This front shell of a hand-squeezed duct cutter meets a rear shell at z = 0 and supports a 64 mm duct in a hook centred near (-8, 44), in mm from the blade's pivot. It must house a 3 mm blade sweeping a 79.5 mm radius, with a 6 mm stop pin 22 mm out reaching z = 7; a 9 mm pivot sleeve 7 deep, with an M5 screw; an 8 mm handle pin at (45.5, -25.5), 13.5 deep; a handle nose reaching z = 7.9; a rubber buffer 4 thick and 7 wide, with a foot 8.4 wide; M3 screws at (49.7, 50.3), (49.9, -6.1) and (-16.3, -51.7); 3.4 mm pegs at (-27.5, -106) and (-34.5, -184); a 3 mm latch wire loop at (-34.3, -210.5); a 5 mm blade spring centred at z = 4.45, which runs from a stud on the blade, 17.5 mm out and reaching z = 7, to the rear shell's post at (52, 24), reaching z = 7.3; and the front half of a 4 mm catch spring lying between (51.1, -19.8) and (51.1, -9.3). A PVC grip slides over the handle and snaps in with a barb 0.75 mm deep, its back at x = -21.5, from y = -70 to -65.5. A 26.5 x 11.5 mm label is stuck on at (-3, -14). The sleeve loads it with 3.35 kN and the handle pin with 1.9 kN, outdoors, and 20,000 are made yearly from dies without side cores.

The shell needs accurate seats in a large, light, ribbed shape, so it is die cast in A380, then bored, drilled and powder coated with the fits masked. The inner pockets all open at the flat parting face, and all but the shallow blade slot have draft, so the die needs no side cores.

Most walls are 2.5 mm, rising to 4.2 mm round the duct's cradle. The face thins to 10 - 8.3 = 1.7 mm over part of the buffer's slot, to 9.2 - 7.5 = 1.7 mm under the shallow oval recess and to 9.15 - 7.5 = 1.65 mm under the notch for the grip's barb. It is thinnest over the handle pin's blind seat, 14.75 - 13.5 = 1.25 mm, so that seat must be bored with a flat end: the point of an 8 mm drill, about 2.4 mm long, would break through. The web between the handle nose's room and the screw recess at (49.9, -6.1) is only about 0.9 mm. The blade's slot is 1.7 mm deep, which leaves 0.2 mm beside the blade before coating. The sleeve bears on 4.95 mm of its seat: 3,350 / (9 x 4.95) = 75 MPa. A hub of 8.4 mm radius, ribs and low gussets carry that load outward. The seat's floor is 3.3 mm thick under the screw's head.

A raised panel gives the hub its depth, and a raised corner covers the blind handle-pin seat. The buffer sits in a T-slot 8 mm wide and 5 mm high, milled through a 4.8 mm neck. Its lips keep the rubber off the blade. The peg sockets are longer one way, to allow for casting shrinkage.

CAD program (build123d, mm):

```python
"""Front half."""

from functools import cache
from math import atan2, cos, degrees, dist, radians, sin, tan
from build123d import *

def radial(radius, angle, centre=(0, 0)):
    return centre[0] + radius * cos(radians(angle)), centre[1] + radius * sin(radians(angle))


def nose(out, down):
    """A point beside the handle's nose: out from the hinge, square to the nose's front edge, and down along that edge."""
    return radial(down, NOSE_ANGLE + 90, radial(out, NOSE_ANGLE, HINGE))


def swung(point, angle):
    """Where a point of the handle lies when that is opened by angle."""
    return radial(dist(point, HINGE), degrees(atan2(point[1] - HINGE[1], point[0] - HINGE[0])) + angle, HINGE)


HANDLE_BACK = [(-28.7, -55, 28), (-43.8, -140, 600), (-45.3, -228.5, 19)]
BODY = [(7, 85), (4.5, 73), (-26.5, 15.5), (-57.2, -8, 12), (-47.7, -29, 60), *HANDLE_BACK, (-25.4, -229.8), (-23.7, -147, 600),
        (-8.3, -53, 28), (19, -31.7, 6), (51.5, -36.3, 9), (61.5, 24, 130), (56.6, 61, 34), (31, 77.5, 80)]
PANEL = [(-27, 40), (-27, -14, 94), (-7.5, -59), (22.5, -20, 114), (36.5, 33, 94), (35.5, 71.5, 36), (-5, 90)]  # its foot
CORNER = [(10, -38), (42.5, -3.8, 120), (62, 30), (85, 30), (85, -55), (10, -55)]  # its foot
CRADLE, CRADLE_R = (-8, 43.7), 35  # takes 63 mm metric duct and 2 inch pipe, 64 at most
FACE_Z, FOOT_Z, PANEL_Z, PANEL_TAPER, CROWN_R = 10, 7, 14.75, 48, 2000
EDGE_R, RIM_R, DRAFT = 3.5, 1.5, 3
WALL, CRADLE_WALL, RIB, POCKET_R, ROOT_R, DEEP_Z = 2.5, 4.2, 2, 1.8, 0.8, 11
LATCH, LATCH_HOLE = (-34.3, -210.5), 3.4
HUB_R, BOSS_R, LATCH_BOSS_R, PEG_BOSS_R = 8.4, 5.2, 4.2, 3.5
PEGS, PEG_D, PEG_H = [(-27.5, -106), (-34.5, -184)], 3.4, 3  # set the handle's halves to each other
SOCKET = [(x, y, 1.9) for x, y in ((-1.95, -2.3), (1.95, -2.3), (1.95, 2.3), (-1.95, 2.3))]  # a peg's, long for the castings' shrinkage
RIBS = [((24, 36), (62, 29)), ((24, 50.3), (60, 50.3)), ((18, 60), (38, 80)), ((0, 0), (-56, -14)), ((0, 0), (-42, -42)),
        ((-36, -49), (0, -54)), *[((-50, y), (-8, y)) for y in (*range(-80, -190, -26), LATCH[1])]]
GUSSETS, GUSSET_L, GUSSET_W = (-70, -29, 25), 45, 4  # low ribs from the hub, under the blade spring's sweep
OVAL, OVAL_SIZE, OVAL_ANGLE, OVAL_DEPTH = (41.3, 19.8), (10.5, 5.3), 53, 0.8
LABEL = (-3, -14)
LABEL_SIZE = (26.5, 11.5)
LABEL_ANGLE = -7
LABEL_SEAT = 0.3
SCREWS = [(49.7, 50.3), (49.9, -6.1), (-16.3, -51.7)]
SCREW_D = 3
SCREW_HOLE = 3.4
SCREW_SEAT = 6.5
SCREW_RECESS = 7.4
BOLT_HOLE = 5.5
BOLT_SEAT = 10.3
BOLT_RECESS = 11.8
NUT_FLATS, NUT_SEAT = 8.5, 10  # pocket for an ISO 4032 M5 nut
SLEEVE_D = 9
SLEEVE_SEAT = 7
SLOT_Z, SWEEP_GAP, TRACK_R = 1.7, 0.7, 42.5
SLOT = [(0, 0), (41, 10), (48.5, 100), (-100, 100), (-100, 30)]
BLADE_R = 79.5
OVERRUN, SWING = -1.5, 106.5  # degrees: shut on its stop pin, and open for a 64 duct
POINT, EDGE_ANGLE, EDGE_L, HEEL_ANGLE, HEEL_L = (22, 15.8), 68.5, 55.3, 222, 15
PITCH = 7
TIP_R = 45.5
DRIVE_SEAT = -72
SPARE_TEETH = 3
TEETH = 19
LAST_SEAT = DRIVE_SEAT + SPARE_TEETH * PITCH
TOOTH = [(46.7, -2, 0.75), (41.25, -1.2, 1.25)]  # crest and gullet: radius, degrees from the gullet's centre, rounding
RATCHET = [(*radial(r, LAST_SEAT - k * PITCH + a), f) for k in reversed(range(TEETH + 1)) for r, a, f in TOOTH][1:-1]
BLADE = [POINT, radial(EDGE_L, EDGE_ANGLE, POINT), (24.5, 76.8, 22), (-2.5, 52.5, 60), (-30.5, 3.5, 4), *RATCHET,
         (*radial(TRACK_R, LAST_SEAT - 1.4), 2), (8.5, -21, 25), (*radial(HEEL_L + 3, HEEL_ANGLE, POINT), 6)]
STOP_R, STOP_ANGLE, STOP_D, STOP_L, STOP_GAP = 22, 172, 6, 14, 0.5  # an ISO 8752 pin, in a curved track of both halves
STOP_PIN, STOP_END = radial(STOP_R, STOP_ANGLE), STOP_ANGLE + OVERRUN + degrees((STOP_GAP - STOP_L / 2 * tan(radians(DRAFT / 2))) / STOP_R)
STUD_R = 17.5
STUD_D = 3
POST, POST_D, POST_TOP, COLLAR_D = (52, 24), 2.7, 7.3, 4.2  # the blade spring lies on the collars of stud and post, and the front half shuts it in
HINGE = (45.5, -25.5)
HINGE_D = 8
HINGE_SEAT = 13.5
SQUEEZED = -2
RELEASE = 42.5
NOSE_R, NOSE_ANGLE, LUG_R, LUG_ANGLE = 7.4, 136, 17, 104  # the front edge is the closing stop, the lugs the outward one
NOSE_ROOM = [(*swung(nose(NOSE_R + 0.2, 30), SQUEEZED), 2), (*swung(nose(NOSE_R + 0.2, 8), SQUEEZED), 5), (*nose(NOSE_R + 0.7, 5), 5),
             (*radial(NOSE_R + 0.9, LUG_ANGLE + RELEASE + 1.4, HINGE), 0.8), (*radial(LUG_R + 1, LUG_ANGLE + RELEASE + 0.9, HINGE), 1),
             (*radial(LUG_R + 2.8, 122, HINGE), 14), (46.8, -8.4, 2), (47.8, -13.3, 2), (59, -20.5, 2), (62, -50, 2)]
NOSE_ROOM_Z = 8.3
NOSE_WALL = [(15, -50), (19, -27), nose(11, 11), nose(11, 0), (45.5, -8), (70, -8), (70, -50)]  # solid round that room
T_SLOT_W, T_SLOT_H, T_SLOT_NECK = 8, 5, 4.8  # the buffer's seat, milled along a cast groove; its lips keep the buffer off the blade
BUFFER_OUT, BUFFER_MOUTH, BUFFER_END, BUFFER_WALL_START = 15, -2.5, 16, 2  # out from the hinge and down along the nose
BUFFER_WAY = [nose(BUFFER_OUT, BUFFER_MOUTH), nose(BUFFER_OUT, BUFFER_END - T_SLOT_W / 2)]
BUFFER_WALL = [(*nose(BUFFER_OUT + side * (T_SLOT_W / 2 + WALL), down), r) for side, down, r in
               ((-1, BUFFER_WALL_START, 0), (1, BUFFER_WALL_START, 1), (1, BUFFER_END + WALL, T_SLOT_W / 2 + WALL), (-1, BUFFER_END + WALL, 0))]
CATCH_SEAT = (51.1, -19.8)
BLADE_SPRING_WIRE = 0.6
BLADE_SPRING_Z = 4.45
COLLAR_Z = BLADE_SPRING_Z - BLADE_SPRING_WIRE / 2
HANDLE_SPRING_Z = -4.7
ANCHOR = (1, -30.4)
ANCHOR_D = 3
ANCHOR_L = 10
ANCHOR_END = 2
ANCHOR_BOSS = 7
ANCHOR_HOLE = ANCHOR_L - ANCHOR_END - HANDLE_SPRING_Z
TROUGH, TROUGH_Z = [(*radial(across, 113, radial(along, 23, ANCHOR)), 1) for along, across in ((-5, -4.5), (39, -3.4), (39, 3.4), (-5, 4.5))], 8  # the handle spring's room, in the rear half only
CATCH_SPRING_D = 4
CATCH_SPRING_L = 10.5
SPRING_TOP = (CATCH_SEAT[0], CATCH_SEAT[1] + CATCH_SPRING_L)
BARB_X, BARB_Y, BARB_L, BARB_DEPTH = -21.5, -70, 4.5, 0.75  # with the loop it holds the fixed grip, which comes off for a change of blade


def profile(corners):
    with BuildSketch() as sketch:
        with BuildLine():
            FilletPolyline([c[:2] for c in corners], radius=[c[2] if c[2:] else 0 for c in corners], close=True)
        make_face()
    return sketch.face()


def drafted(face, z, height, taper, top_r=0):
    """The face raised from level z, leaning in by taper, with its top edge rounded."""
    with BuildPart() as part:
        extrude(face.moved(Pos(0, 0, z)), height, dir=(0, 0, 1))
        draft(part.faces().sort_by(Axis.Z)[1:-1], Plane.XY.offset(z), taper)
        if top_r:
            fillet(part.faces().sort_by(Axis.Z)[-1].edges(), top_r)
    return part.part


def cone(at, z, height, d, taper=DRAFT):
    """A round of diameter d at level z that widens by taper as it goes up, or down if height is negative."""
    r, wide = d / 2, d / 2 + abs(height) * tan(radians(taper))
    return Solid.make_cone(r, wide, abs(height), Plane((*at, z), z_dir=(0, 0, height)))


def recess(shape):
    """The recess for a screw's head or a nut, with its floor's edge rounded."""
    with BuildPart() as part:
        add(shape)
        fillet(part.faces().sort_by(Axis.Z)[0].edges(), 0.5)
    return part.part


def eased(pockets):
    """The faces of a sketch with their corners rounded."""
    return [offset(offset(face, -POCKET_R), POCKET_R).face() for face in pockets.faces()]


@cache
def body_outline():
    with BuildSketch() as sketch:
        add(profile(BODY))
        with Locations(CRADLE):
            Circle(CRADLE_R, mode=Mode.SUBTRACT)
    return sketch.face()


@cache
def half_outside():
    """The outer shape of both halves above the parting: the face, the V panel that runs out as the hook's rim, and the raised corner."""
    with BuildPart() as panel:
        add(drafted(body_outline(), 0, PANEL_Z + 1, DRAFT))
        with BuildSketch(Plane.YZ), Locations((LABEL[1], PANEL_Z - CROWN_R)):
            Circle(CROWN_R)
        extrude(amount=70, both=True, mode=Mode.INTERSECT)
        fillet(panel.faces().sort_by(Axis.Z)[-1].edges(), RIM_R)
        add(drafted(profile(PANEL), FOOT_Z, 9, PANEL_TAPER), mode=Mode.INTERSECT)
    with BuildPart() as part:
        add(drafted(body_outline(), 0, FACE_Z, DRAFT, EDGE_R))
        add(panel.part)
        add(drafted(body_outline(), 0, PANEL_Z, DRAFT, EDGE_R) & drafted(profile(CORNER), FOOT_Z, 9, PANEL_TAPER))
    return part.part


def barb(play=0):
    """A ramp with a square back, inside the fixed grip's upper end; with play, its notch in each half."""
    x, z = BARB_X - play / 2, FACE_Z - BARB_DEPTH - play / 2
    with BuildPart() as part:
        with BuildSketch(Plane.XZ.offset(play - BARB_Y)):
            Polygon((x, z), (x + 1 + play, z), (x + 4 + play, z + 1.6), (x, z + 1.6), align=None)
        extrude(amount=-BARB_L - 2 * play)
    return part.part


def buffer_way(width):
    with BuildSketch() as sketch:
        SlotArc(Edge.make_line(*BUFFER_WAY), width)
    return sketch.face()


def half_pockets(front):
    """The hollows between a half's walls, ribs and bosses."""
    with BuildSketch() as track:
        with Locations((-25, -20)):
            Rectangle(60, 56)
        Circle(TRACK_R, mode=Mode.INTERSECT)
        Circle(TRACK_R - WALL, mode=Mode.SUBTRACT)
    with BuildSketch() as pockets:
        offset(body_outline(), -WALL)
        with Locations(CRADLE):
            Circle(CRADLE_R + CRADLE_WALL, mode=Mode.SUBTRACT)
        add([track.sketch, profile(NOSE_WALL)], mode=Mode.SUBTRACT)
        for rib in RIBS:
            SlotArc(Edge.make_line(*rib), RIB, mode=Mode.SUBTRACT)
        for places, radius in (([(0, 0)], HUB_R), (SCREWS, BOSS_R), ([LATCH], LATCH_BOSS_R), (PEGS, PEG_BOSS_R)):
            with Locations(*places):
                Circle(radius, mode=Mode.SUBTRACT)
        with Locations(STOP_PIN):
            Rectangle(2 * STOP_D, STOP_D + WALL, STOP_ANGLE, (Align.CENTER, Align.MAX), Mode.SUBTRACT)
        if front:
            add(profile(BUFFER_WALL), mode=Mode.SUBTRACT)
    return pockets


@cache
def half_rooms(front):
    """What the core forms: ribbed pockets, the blade's slot, the stop pin's track, and the rooms of handle, springs and buffer."""
    pockets = half_pockets(front)
    with BuildSketch() as slot:
        add(profile(SLOT))
        Circle(BLADE_R + SWEEP_GAP, mode=Mode.INTERSECT)
        Circle(TIP_R + SWEEP_GAP)
        add(profile(BLADE[:5]), rotation=SWING)  # the slot's end stops the open blade
    with BuildSketch() as track:
        SlotArc(Edge.make_circle(STOP_R, start_angle=STOP_END, end_angle=STOP_ANGLE + SWING), STOP_D + 2 * STOP_GAP)
    with BuildSketch() as seat, Locations(SPRING_TOP):
        RectangleRounded(CATCH_SPRING_D + 0.6, CATCH_SPRING_L, 0.3, align=(Align.CENTER, Align.MAX))
    with BuildSketch() as deep:
        add([face for face in pockets.faces() if face.distance_to((0, 0, 0)) < 2 * HUB_R])
        for angle in GUSSETS:
            SlotArc(Edge.make_line((0, 0), radial(GUSSET_L, angle)), GUSSET_W, mode=Mode.SUBTRACT)
        if front:  # a low rib over the stud's whole way keeps the spring's hook on it
            SlotArc(Edge.make_circle(STUD_R, start_angle=-135, end_angle=GUSSETS[-1]), STUD_D, mode=Mode.SUBTRACT)
    vault = drafted(profile(PANEL), FOOT_Z - 3.5, 9, PANEL_TAPER)
    with BuildPart() as rooms:
        add([drafted(face, 0, FACE_Z - WALL, DRAFT, ROOT_R) for face in eased(pockets)])
        for face in eased(deep):
            add(drafted(face, 0, DEEP_Z, DRAFT, ROOT_R) & vault)
        add(drafted(track.face(), 0, FACE_Z - WALL, DRAFT / 2))
        add(drafted(profile(NOSE_ROOM), 0, NOSE_ROOM_Z, DRAFT / 2, 0.6))
        add(drafted(seat.face(), 0, CATCH_SPRING_D / 2 + 0.3, DRAFT / 2))
        extrude(slot.sketch, SLOT_Z)
        add(cone(LATCH, FACE_Z, -FACE_Z, LATCH_HOLE, 2))
        if front:
            add(drafted(buffer_way(T_SLOT_NECK), 0, NOSE_ROOM_Z, DRAFT / 2, 0.6))
            add([drafted(profile(SOCKET).moved(Pos(*at)), 0, PEG_H + 0.5, DRAFT) for at in PEGS])
        else:
            add(drafted(profile(TROUGH), 0, TROUGH_Z, DRAFT / 2))
            add(cone(ANCHOR, TROUGH_Z, FACE_Z, ANCHOR_BOSS), mode=Mode.SUBTRACT)
    return rooms.part


def posts():
    """What stands up from the rear half past the parting: the pegs, and the blade spring's post."""
    return [*[cone(at, -PEG_H, PEG_H + 1, PEG_D) for at in PEGS], cone(POST, -POST_TOP, POST_TOP, POST_D, 2),
            cone(POST, -COLLAR_Z, COLLAR_Z + FACE_Z - 1, COLLAR_D, 1.5)]


@cache
def half_skin(front):
    """What the cavity forms: the outside with its recesses."""
    with BuildPart() as part:
        add(half_outside())
        add([recess(cone(at, SCREW_SEAT, PANEL_Z, SCREW_RECESS, 2)) for at in SCREWS] + [barb(0.2)], mode=Mode.SUBTRACT)
        if front:
            add(recess(cone((0, 0), BOLT_SEAT, PANEL_Z, BOLT_RECESS, 2)), mode=Mode.SUBTRACT)
            with BuildSketch(Plane.XY.offset(FACE_Z - OVAL_DEPTH)), Locations(OVAL):
                Ellipse(*OVAL_SIZE, rotation=OVAL_ANGLE)
            extrude(amount=1, taper=-20, mode=Mode.SUBTRACT)
            with BuildSketch(Plane.XY.offset(PANEL_Z - LABEL_SEAT)), Locations(LABEL):
                SlotOverall(LABEL_SIZE[0] + 1, LABEL_SIZE[1] + 1, rotation=LABEL_ANGLE)
            extrude(amount=1, mode=Mode.SUBTRACT)
        else:
            hexagon = profile([(*radial(NUT_FLATS / 2 / cos(radians(30)), angle), 1) for angle in range(0, 360, 60)])
            add(recess(drafted(hexagon, NUT_SEAT, 7, -2)), mode=Mode.SUBTRACT)
    return part.part


front = True

holes = [((0, 0), SLEEVE_D, SLEEVE_SEAT), ((0, 0), BOLT_HOLE, PANEL_Z), (HINGE, HINGE_D, HINGE_SEAT)]
holes += [(at, SCREW_HOLE if front else SCREW_D, FACE_Z) for at in SCREWS]
with BuildPart() as part:
    add(half_skin(front))
    add(half_rooms(front), mode=Mode.SUBTRACT)
    if front:
        extrude(buffer_way(T_SLOT_W).moved(Pos(0, 0, NOSE_ROOM_Z)), T_SLOT_H, dir=(0, 0, -1), mode=Mode.SUBTRACT)
    else:
        add(posts())
        holes.append((ANCHOR, ANCHOR_D, ANCHOR_HOLE))
    for at, d, depth in holes:
        with Locations(at):
            Cylinder(d / 2, 2 * depth, mode=Mode.SUBTRACT)

result = part.part
```
